Needed: the lid of a small waterproof case on a drone, holding a video transmitter that gives off 14 W. Datum: the centre of the case's rim.

1. The case is 35 x 40 mm outside with 4 mm corners. Its flat rim is 2 mm wide.
2. The transmitter's top lies 0.8 mm below the rim, with a soft thermal pad on it.
3. The transmitter has M2 threads on a 25.5 mm square, inside the rim. Cap screws with 5 mm sealing washers go into them.
4. IP67, in fresh and salt water. The lid comes off for repairs and must seal again.
5. In flight, air streams along the 40 mm direction.
6. 300 a year.

The lid is also the heat sink, so it is milled from solid 6061. Its underside is flat and seats on the rim metal to metal, which fixes the thermal pad's gap at 0.8 mm however hard the screws are driven. The seal is a 1 mm O-ring in a groove 1.3 mm wide and 0.75 mm deep, squeezed 25%. The groove starts 0.8 mm in from the edge, so that the cord bears on the rim, and the ring can be used again.

The plate is 2 mm thick, which leaves 1.25 mm above the groove. Eleven fins run with the airstream, 1 mm thick, 2.5 mm high and on a 3 mm pitch. They bring the top's 14 cm² to about 33. At each screw the fins are cut back in a 6 mm wide pocket that runs out to the side, so the washer lies flat on the plate. Two 2 mm slots cross the fins.

CAD program (CadQuery, mm):

```python
"""Finned lid. Seats on the case's rim, metal to metal, with the O-ring in its groove."""

import math
import cadquery as cq

M2_CLEAR = 2.2
GROOVE_W = 1.3
GROOVE_DEPTH = 0.75
GROOVE_LAND = 0.8
SIDES = (-1, 1)
CORNERS = [(-1, -1), (1, -1), (1, 1), (-1, 1)]  # front left, front right, rear right, rear left
VIDEO_SCREWS = 25.5
VIDEO_HOLES = [(VIDEO_SCREWS / 2 * i, VIDEO_SCREWS / 2 * j) for i, j in CORNERS]
CASE_W = 35
CASE_L = 40
CASE_R = 4
LID_T, FINS, FIN_T, FIN_PITCH, FIN_H, FIN_L, LID_POCKET_D = 2, 11, 1, 3, 2.5, 40, 6
CROSS_CUTS = [9.5 * j for j in SIDES]
LID_GROOVE = tuple(size - k * GROOVE_LAND for size, k in ((CASE_W, 2), (CASE_L, 2), (CASE_R, 1)))  # size and corner radius of the groove's outer edge


def rounded_plate(length, width, radius, height):
    """A plate on the XY plane with rounded corners."""
    return (
        cq.Workplane("XY")
        .box(length, width, height, centered=(True, True, False))
        .edges("|Z")
        .fillet(radius)
    )


def groove(length, width, radius):
    """The room for an O-ring, from its groove's outer edge."""
    return rounded_plate(length, width, radius, GROOVE_DEPTH).cut(
        rounded_plate(length - 2 * GROOVE_W, width - 2 * GROOVE_W, radius - GROOVE_W, GROOVE_DEPTH)
    )


rim_groove = groove(*LID_GROOVE)
fin_plane = cq.Workplane("XY", origin=(0, 0, LID_T))

# room for the screw heads
pockets = (
    fin_plane
    .pushPoints([(x + math.copysign(LID_POCKET_D, x), y) for x, y in VIDEO_HOLES])
    .slot2D(3 * LID_POCKET_D, LID_POCKET_D)
    .extrude(FIN_H)
)
cross_cuts = (
    fin_plane
    .pushPoints([(0, y) for y in CROSS_CUTS])
    .rect(CASE_W, FIN_PITCH - FIN_T)
    .extrude(FIN_H)
)
fins = (
    fin_plane
    .rarray(FIN_PITCH, 1, FINS, 1)
    .rect(FIN_T, FIN_L)
    .extrude(FIN_H)
    .intersect(rounded_plate(CASE_W, CASE_L, CASE_R, LID_T + FIN_H))
    .cut(pockets)
    .cut(cross_cuts)
)

lid = (
    rounded_plate(CASE_W, CASE_L, CASE_R, LID_T)
    .union(fins)
    .cut(rim_groove)
    .copyWorkplane(fin_plane)
    .pushPoints(VIDEO_HOLES)
    .hole(M2_CLEAR)
)

result = lid
```
